- Guides and seals a sliding rod where it leaves an air cylinder at 17.2 bar.
- Datum: the inner face of the retainer plate, on the rod's axis. Outward is positive.
- Rod: 15.875 mm h7, hard chromed, up to 500 mm/s, no intended side load.
- Block behind the datum: bore 33.4 mm to −8 mm, then 28.7 mm to −13 mm. The bushing must float in it.
- Retainer: 9.5 mm thick, hole 28.7 mm. A round nose must project 6.35 mm beyond it.
- Seals to hold: rod U-cup 5/8 × 7/8 in, 3.4 mm high, facing the pressure; snap-in wiper 5/8 × 7/8 in, groove 3.2 mm wide; O-ring 30 × 1.8 mm against the 33.4 mm bore.
- Dust and oil mist outside. 1,200 a year.

Three seals and the running bore must share one axis, so all the seats are turned in one chucking from continuous-cast iron bar. A PTFE coat lowers friction on the chromed rod.

The collar is 33.25 mm in diameter and 7.75 mm long. It is trapped by the retainer but free by 0.15 mm across and 0.25 mm along, so the bushing follows the rod. The O-ring sits in its 30.6 mm gland and seals that gap.

The running bore is 15.97 mm H8. Between the U-cup and the wiper it gives 14.2 mm of bearing, besides a 3 mm grease groove. The U-cup's groove lies at the pressure end. The wiper's groove is near the tip of the nose, with an open mouth of 19.9 mm for its lip.

The model, in CadQuery:

```python
"""Rod bushing. The retainer bears on the collar at z = 0."""

import cadquery as cq

INCH = 25.4
EDGE = 0.4  # edge break of the machined pieces
LEAD_IN = 0.5
RETAINER_L = 3 / 8 * INCH
COLLAR_BORE, COLLAR_BORE_DEPTH = 33.4, 8
NOSE_BORE = 28.7
CUP_SECTION = INCH / 8
CUP_GROOVE_W = 4
ROD_D = 5 / 8 * INCH
NOSE_D, NOSE_L, NOSE_CHAMFER = NOSE_BORE - 0.15, RETAINER_L + INCH / 4, 0.8
COLLAR_D, COLLAR_L, TAIL_L = COLLAR_BORE - 0.15, COLLAR_BORE_DEPTH - 0.25, 12.5  # the bushing floats
BUSHING_BORE, TAIL_MOUTH = 15.97, 16.8
COLLAR_GLAND_D, COLLAR_GLAND_W = 30.6, 2.4
ROD_CUP_D, ROD_CUP_AT = ROD_D + 2 * CUP_SECTION, -6.2  # wall behind the cup's heel
GREASE_D, GREASE_W, GREASE_AT = 17, 3, 1
WIPER_D, WIPER_W, WIPER_AT, WIPER_MOUTH = 7 / 8 * INCH, INCH / 8, 11, 19.9  # groove of a 5/8 x 7/8 in snap-in wiper


def turned(points):
    """Revolves the outline of (diameter, z) points about z."""
    outline = cq.Workplane("XZ").polyline([(d / 2, z) for d, z in points]).close()
    return outline.revolve(360, (0, 0), (0, 1))


def ring_cut(inner, outer, z, width):
    return turned([(inner, z), (outer, z), (outer, z + width), (inner, z + width)])


BUSHING_OUTSIDE = [(NOSE_D - 2 * NOSE_CHAMFER, NOSE_L), (NOSE_D, NOSE_L - NOSE_CHAMFER), (NOSE_D, 0), (COLLAR_D - 2 * EDGE, 0), (COLLAR_D, -EDGE),
                   (COLLAR_D, EDGE - COLLAR_L), (COLLAR_D - 2 * EDGE, -COLLAR_L), (NOSE_D, -COLLAR_L), (NOSE_D, LEAD_IN - TAIL_L), (NOSE_D - 2 * LEAD_IN, -TAIL_L)]
COLLAR_GLAND_AT = -(COLLAR_L + COLLAR_GLAND_W) / 2

cup_end = ROD_CUP_AT - CUP_GROOVE_W
bushing = (
    turned(BUSHING_OUTSIDE + [(TAIL_MOUTH + 2 * LEAD_IN, -TAIL_L), (TAIL_MOUTH, LEAD_IN - TAIL_L), (TAIL_MOUTH, cup_end), (BUSHING_BORE, cup_end),
                              (BUSHING_BORE, WIPER_AT), (WIPER_MOUTH, WIPER_AT), (WIPER_MOUTH, NOSE_L)])
    .cut(ring_cut(COLLAR_GLAND_D, COLLAR_BORE, COLLAR_GLAND_AT, COLLAR_GLAND_W))
    .cut(ring_cut(ROD_D, ROD_CUP_D, cup_end, CUP_GROOVE_W))
    .cut(ring_cut(ROD_D, GREASE_D, GREASE_AT, GREASE_W))
    .cut(ring_cut(ROD_D, WIPER_D, WIPER_AT, WIPER_W))
)

result = bushing
```
